- Holds a 16 kg battery down on the tray with which it is raised into a robot from below.
- Datum: the middle of the tray's upper face; x along the robot, y across, z up.
- Battery: 290 × 260 (x by y), top at z = 204. Other parts stop it sliding.
- On top of it lies a foam frame, 220 × 240 outside and 20 wide, 12 thick when free; it should be squeezed to 8.
- A plug, 40 × 20, rises 28 from the battery's top at (15, 50) and must stay free, with its socket, 88 × 36 over its ears.
- Four blocks on the tray, tops at z = 10, have M6 threads at (±95, ±151).
- Guides stand beyond x = ±132. Screw heads hang down to z = 216.
- On bumps the battery lifts with up to 80 N. Dry.
- 60 a year.

Only 12 mm lie between the battery's top and the screw heads above, and 8 of them belong to the foam. That calls for thin sheet: 2 mm of 5052, laser-cut and folded, with its top at z = 214.

It is a portal 230 mm long. Its legs stand 8 mm off the battery's sides and end in feet 20 mm wide, which rest on the blocks and take two M6 screws each.

The middle of the top is cut out, 174 × 196 mm, so plug and socket pass freely. What remains is a frame that lies over the foam. The legs have windows too, which leave a strip of 28 mm at each end and save weight where little force runs.

The strips across the top are the weak spot. They carry the 80 N easily, but a stiff foam would bow them, so its pressure at a third of squeeze must be checked before the grade is fixed. Inside a dry hull the sheet stays bare.

CAD program (build123d, mm):

```python
"""Battery bridge. Clamps the battery down on its tray. Here z counts from the ground under the robot: the tray's upper face lies at z = 98.4."""

from math import cos, radians, sin, tan
from build123d import *

CLEAR = {2.5: 2.9, 3: 3.4, 4: 4.5, 5: 5.5, 6: 6.6, 8: 9}  # ISO 273 clearance holes
LEAF, SKIN, SHEET, FRAME_T, PLATE = 0.5, 2, 3, 4, 5
BEND_R = {LEAF: 2, SKIN: 2, SHEET: 4, FRAME_T: 5, PLATE: 6.5}
THICK_GAP = 1.6
FLOOR_Z = 100
BATTERY = (290, 260, 200)
PAD_T = 4
CUSHION_GAP = 8
CHOCK = (30, 40, 10)
CHOCK_PITCH = 190
BAY_Z = FLOOR_Z - THICK_GAP
BATTERY_Z = BAY_Z + PAD_T
BRIDGE_L, BRIDGE_W = 230, 140
BRIDGE_Z = BATTERY_Z + BATTERY[2] + CUSHION_GAP + SKIN
CHOCK_Y = (BATTERY[1] + CHOCK[1]) / 2 + 1
SUB = Mode.SUBTRACT
FROM_TOP = (Align.CENTER, Align.CENTER, Align.MAX)


def level(z):
    return Plane.XY.offset(z)


def flank(y):
    """The plane at y whose sketch axes are x and z; it faces -y."""
    return Plane.XZ.offset(-y)


def prism(plane, points, depth, radius=0, mode=Mode.ADD):
    with BuildSketch(plane) as outline:
        Polygon(*points, align=None)
        if radius:
            fillet(outline.vertices(), radius)
    extrude(outline.sketch, depth, dir=plane.z_dir, mode=mode)


def block(x, y, z, radius=0, mode=Mode.ADD):
    """A box between two values of each axis; a single value stands for minus to plus."""
    (x0, x1), (y0, y1), (z0, z1) = (sorted(v) if isinstance(v, tuple) else (-v, v) for v in (x, y, z))
    prism(level(z0), [(x0, y0), (x1, y0), (x1, y1), (x0, y1)], z1 - z0, radius, mode)


def holes(places, d, depth, sink=0):
    """Holes that go in from each place; sink: the diameter of a 90 degree countersink."""
    with Locations(*places):
        Cylinder(d / 2, depth, align=FROM_TOP, mode=SUB)
        if sink:
            Cone(d / 2, sink / 2, (sink - d) / 2, align=FROM_TOP, mode=SUB)


def screw_holes(places, size, depth=30, sunk=False):
    holes(places, CLEAR[size], depth, 2.24 * size if sunk else 0)


def setback(t, angle=90):
    """From the outside corner of a bend to where its radius begins."""
    return (BEND_R[t] + t) * tan(radians(abs(angle)) / 2)


def turn_plane(plane, at, heading, angle, t, radius=None):
    """The start of a bend, its axis, and the plane of the flap beyond it. The sheet lies between 0 and t above its plane; a positive angle folds up."""
    radius = radius or BEND_R[t]
    way = plane.x_dir * cos(radians(heading)) + plane.y_dir * sin(radians(heading))
    start = Plane(plane.from_local_coords(Vector(at)), x_dir=way, z_dir=plane.z_dir)
    pivot = t + radius if angle > 0 else -radius
    beyond = Plane(start.location * Pos(0, 0, pivot) * Rot(0, -angle, 0) * Pos(0, 0, -pivot))
    return start, Axis(start.origin + start.z_dir * pivot, start.y_dir * (-1 if angle > 0 else 1)), beyond


def fold(plane, at, heading, width, angle, t, flap, radius=None):
    """Folds a flap at an edge of a sheet. flap: its length, or its outline with x away from the bend. Gives the flap's plane."""
    start, axis, beyond = turn_plane(plane, at, heading, angle, t, radius)
    with BuildSketch(Plane(start.origin + start.z_dir * (t / 2), x_dir=start.y_dir, z_dir=start.x_dir)) as edge:
        Rectangle(width, t)
    revolve(edge.sketch, axis, abs(angle))
    prism(beyond, flap if isinstance(flap, list) else [(0, -width / 2), (flap, -width / 2), (flap, width / 2), (0, width / 2)], t)
    return beyond


SIDES = (1, -1)
CHOCKS = [Pos(e * CHOCK_PITCH / 2, s * CHOCK_Y, BAY_Z) for e in SIDES for s in SIDES]
BRIDGE_SCREWS = [p * Pos(0, 0, CHOCK[2] + SKIN) for p in CHOCKS]

back, top = setback(SKIN), level(BRIDGE_Z - SKIN)
leg, half = BRIDGE_Z - BAY_Z - CHOCK[2] - 2 * back, BRIDGE_L / 2 - 28
with BuildPart() as bridge:
    block(BRIDGE_L / 2, BRIDGE_W - back, (BRIDGE_Z - SKIN, BRIDGE_Z))
    for side in SIDES:
        down = fold(top, (0, side * (BRIDGE_W - back)), 90 * side, BRIDGE_L, -90, SKIN, leg)
        fold(down, (leg, 0), 0, BRIDGE_L, 90, SKIN, 20)
    prism(flank(BRIDGE_W), [(half, BRIDGE_Z - 24), (-half, BRIDGE_Z - 24), (-half, BAY_Z + 34), (half, BAY_Z + 34)], 2 * BRIDGE_W, 10, SUB)
    block(half, BATTERY[1] / 2 - 32, (BRIDGE_Z - SKIN, BRIDGE_Z), 10, SUB)
    screw_holes(BRIDGE_SCREWS, 6)

result = bridge.part
```
